- Carries three servo drives and two circuit boards in a robot's front half, and takes the heat from the drives' bases.
- Datum: robot centre, x forward, y left; z = 0 on the four chassis seats.
- Seats with M6 threads: (68, ±133) and (148, ±131).
- Drives, 170 g each: M3 screws at x 55 and 153, for y 45, 77 and 109. The screws reach 4 mm below the drives' feet.
- Board spacers with 4 mm M3 studs: (79, -26), (175, -26), (79, -122), (175, -122), (59, -65), (59, 18), (103, 18), (175, 18), (175, -74), (127, -122).
- A camera arm reaches x = 46.
- Two posts, 20 mm thick, stand at (100, ±153) and rise past the tray.
- Push-button bodies, 15 mm thick and centred at z = 11, end at (184, 117) and (176, -149); their leads need room behind.
- 1,500 a year.

Heat decides the form: one flat aluminium plate under all three drives, with no folds, spreads their loss and gives their bases full contact.

It is 5 mm thick. The screws and studs reach 4 mm into it, so all sixteen M3 threads are tapped straight into the plate and nothing comes through underneath. No nuts are needed, and everything is fitted from above.

The outline runs from x 50, clear of the camera arm, to x 182, and 142 mm to each side, which takes in the screws of all four seats and stays 1 mm clear of the posts. Both front corners are cut off to clear the push-buttons: 30 x 45 mm on the left, 9 x 13.5 mm on the right.

The outline and the four 6.6 mm holes for the M6 screws are laser-cut in one pass. The M3 threads need 2.5 mm core holes, half as wide as the plate is thick and too narrow for a clean laser cut, so these are drilled, then tapped.

The model, in CadQuery:

```python
"""Electronics tray."""

import cadquery as cq


def four(x, y):
    return [(x, y), (x, -y), (-x, y), (-x, -y)]


PILLARS = four(68, 133)
TRAY_TOWER_SCREWS = four(148, 131)[:2]
TRAY_T, TRAY_X, TRAY_Y, TRAY_CLIPS = 5, (50, 182), 142, (30, 9)
TRAY_SCREWS = TRAY_TOWER_SCREWS + PILLARS[:2]
SERVO_X = 104
SERVO_YS = (45, 77, 109)
SERVO_PITCH = 98
SERVO_SCREWS = [(SERVO_X + u * SERVO_PITCH / 2, y) for y in SERVO_YS for u in (1, -1)]
BOARD_AT = (127, -74)
BOARD_PITCH = 96
BOARD_SCREWS = [(BOARD_AT[0] + u, BOARD_AT[1] + v) for u, v in four(BOARD_PITCH / 2, BOARD_PITCH / 2)]
POWER_AT = (117, -52)
POWER_SCREWS = [(POWER_AT[0] + u, POWER_AT[1] + v) for u, v in ((-58, -13), (-58, 70), (-14, 70), (58, 70), (58, -22), (10, -70))]
CLEAR = {3: 3.4, 4: 4.5, 5: 5.5, 6: 6.6, 8: 9}


left, right = (
    [(TRAY_X[0], side * TRAY_Y), (TRAY_X[1] - clip, side * TRAY_Y), (TRAY_X[1], side * (TRAY_Y - 1.5 * clip))]
    for side, clip in zip((1, -1), TRAY_CLIPS)
)
tray = (
    cq.Workplane("XY")
    .polyline(left + right[::-1])
    .close()
    .extrude(TRAY_T)
    .edges("|Z")
    .fillet(5)
    .faces(">Z")
    .workplane(origin=(0, 0, 0))
    .pushPoints(TRAY_SCREWS)
    .hole(CLEAR[6])
    .pushPoints(SERVO_SCREWS + BOARD_SCREWS + POWER_SCREWS)
    .hole(3)
)

result = tray
```
